- This wall carries two travelling arms and separates the wet work space from the electrics behind. Datum: x from centre, z from the bench.
- Room: x = ±580 between side frames, z = 30 to 923. Side screws, M5, at z = 70, 330, 590, 850. The deck meets the front at z = 281, x = ±200.
- Front: two 1,080 mm rails at z = 570 and 700, M4 screws at x = ±30, ±150, ±270, ±390, ±510; belt idlers on M6 studs at (550, 510) and (-550, 630).
- Behind: motors with 38.1 mm bosses and 47.14 mm screw squares at (-550, 510) and (550, 630), shafts forward; power supply at (400, 810), circuit board at (60, 810).
- A 120 mm fan at (-280, 805); seven 32 mm grommets, six for cables and one, at (-420, 100), for two liquid tubes.
- Also in front: the arms' end stops, M6, at (145, 597), (525, 597), (-519, 543) and (196, 543); a splash strip on M4 screws at (±450, 315). Also behind: the rear panel's posts, M4, at (0, 150), (-60, 600), (-100, 855) and (230, 855); protective earth lugs, M4, at (540, 760) and (560, 800).
- Pressing tips lifts an arm with 480 N, 553 mm out from the wall's front; a front support takes 410 N at most.
- 150 a year.

Both rails need one flat face, so the wall is a single 6061-T6 plate, 1,160 × 890 × 10 mm. It is laser-cut, pocketed on a router, drilled and tapped in a jig, and anodised. The two earth points behind are masked and stay bare, since the oxide insulates.

The arm's front support is meant to relieve the plate. At best it leaves the wall 480 - 410 = 70 N when tips are pressed; how near this comes is to be tested. Without it, the two rails would pull and push with 480 × 553 / 130 = 2,040 N each.

The thickness also serves the threads. M5 holes enter the side edges and leave 2.5 mm on each face. Rails, motors and idlers screw straight into the plate, so they need no nuts in the crowded bay behind.

The motors sit behind the wall, and only their shafts reach through 38.6 mm holes, away from liquids. Cables pass in grommets, as do two liquid tubes, low down, and the fan blows through a 116 mm hole.

Three pockets in the front, 200 × 130 mm and 6 mm deep, take out 1.3 kg and still leave the wall closed.

The model, in CadQuery:

```python
"""Rear wall."""

import cadquery as cq

TOP = 925
FAN_AT = (-280, 805)
FRAME_X, PLATE, WALL = 580, 8, 10
BASE_Z = 30
DECK_Z = 285
BOTTLE_X = -410
WASTE_X = 350
PULLEY_R = 23.5
BELT = 1.5
RAIL_HEIGHT = 16
STOP_R = 5
X_RAIL = 1080
X_RAIL_Z, X_PULLEY, X_BELT_OFFSET = (570, 700), 550, 60
BLOCK_OFFSET = X_BELT_OFFSET - PULLEY_R - BELT
BEAM = 18
COLUMN_X = (RAIL_HEIGHT, RAIL_HEIGHT + WALL)
SLIDE_X, SLIDE = COLUMN_X[1] + RAIL_HEIGHT, 16
HEAD = (156, 104)
HEAD_X = SLIDE_X + SLIDE + HEAD[0] / 2
NEEDLE_X = SLIDE_X + SLIDE + 12
SUPPLY_AT = (400, 810)
BOARD_AT = (60, 810)
EARTHS = [(540, 760), (560, 800)]
GROMMETS = {"reagent": (-160, 760), "sample": (230, 760), "mains": (555, 200), "module": (-100, 200), "fluids": (-420, 100), "left": (-555, 380), "right": (555, 380)}
PITCH = {3: 0.5, 4: 0.7, 5: 0.8, 6: 1, 8: 1.25}  # metric coarse
CLEAR = {3: 3.4, 4: 4.5, 5: 5.5, 6: 6.6}
SIDES = (-1, 1)


def grid(du, dv, at=(0, 0), nu=2, nv=2):
    return [(at[0] + du * (i - (nu - 1) / 2), at[1] + dv * (j - (nv - 1) / 2)) for i in range(nu if du else 1) for j in range(nv if dv else 1)]


def rail_holes(length):
    """A rail's holes about its middle; every second row takes screws."""
    pitch = 60
    count = round(length / pitch)
    return [pitch * (k - (count - 1) / 2) for k in range(count) if min(k, count - 1 - k) % 2 == 0]


DECK_REAR_SCREWS = grid(400, 0, (0, DECK_Z - PLATE / 2))
WALL_SCREWS = grid(0, 260, (WALL / 2, 460), nv=4)
REAR_POSTS = [(0, 150), (-60, 600), (-100, 855), (230, 855)]
SPLASH_SCREWS = grid(900, 0, (0, 315))
FAN_SCREWS, SUPPLY_SCREWS, BOARD_SCREWS = grid(105, 105, FAN_AT), grid(150, 50, SUPPLY_AT), grid(150, 90, BOARD_AT)
ARMS = {"sample": (-1, WASTE_X + HEAD_X + BEAM / 2, (-325, 5)),
        "reagent": (1, BOTTLE_X - NEEDLE_X - BEAM / 2, (-5, 660))}
X_STOPS = [(x + end + s * (20 + STOP_R), X_RAIL_Z[0] - hand * (BLOCK_OFFSET - 8)) for hand, x, travel in ARMS.values() for s, end in zip(SIDES, travel)]
RAIL_SCREWS = [(x, z) for z in X_RAIL_Z for x in rail_holes(X_RAIL)]
MOTORS = [(s * X_PULLEY, X_RAIL_Z[0] + s * X_BELT_OFFSET) for s in SIDES]
IDLERS = [(-x, z) for x, z in MOTORS]
# NEMA 23 with its holes tapped M5
BIG_MOTOR_SCREWS = [spot for at in MOTORS for spot in grid(47.14, 47.14, at)]

pockets = (
    cq.Workplane("XZ")
    .pushPoints(grid(340, 0, (-80, 405), nu=3))
    .rect(200, 130)
    .extrude(-6)
    .edges("|Y")
    .fillet(12)
)

wall = (
    cq.Workplane("XZ")
    .moveTo(0, (BASE_Z + TOP - 5) / 2)
    .rect(2 * FRAME_X, TOP - 5 - BASE_Z)
    .extrude(-WALL)
    .cut(pockets)
    .pushPoints([FAN_AT]).hole(116)
    .pushPoints(list(GROMMETS.values())).hole(32)
    .pushPoints(MOTORS).hole(38.6)
    .pushPoints(BIG_MOTOR_SCREWS).hole(5)
    .pushPoints(IDLERS + X_STOPS).hole(6)
    .pushPoints(DECK_REAR_SCREWS + SUPPLY_SCREWS).hole(CLEAR[4])
    .pushPoints(RAIL_SCREWS + FAN_SCREWS + SPLASH_SCREWS + REAR_POSTS + EARTHS).hole(4)
    .pushPoints(BOARD_SCREWS).hole(3)
)

# Blind M5 threads in both ends, drilled three pitches deeper.
for s in SIDES:
    wall = (
        wall.copyWorkplane(cq.Workplane("YZ", origin=(s * FRAME_X, 0, 0)))
        .pushPoints(WALL_SCREWS)
        .circle((5 - PITCH[5]) / 2)
        .cutBlind(-s * (14 + 3 * PITCH[5]))
        .pushPoints(WALL_SCREWS)
        .circle(5 / 2)
        .cutBlind(-s * 14)
    )

result = wall
```
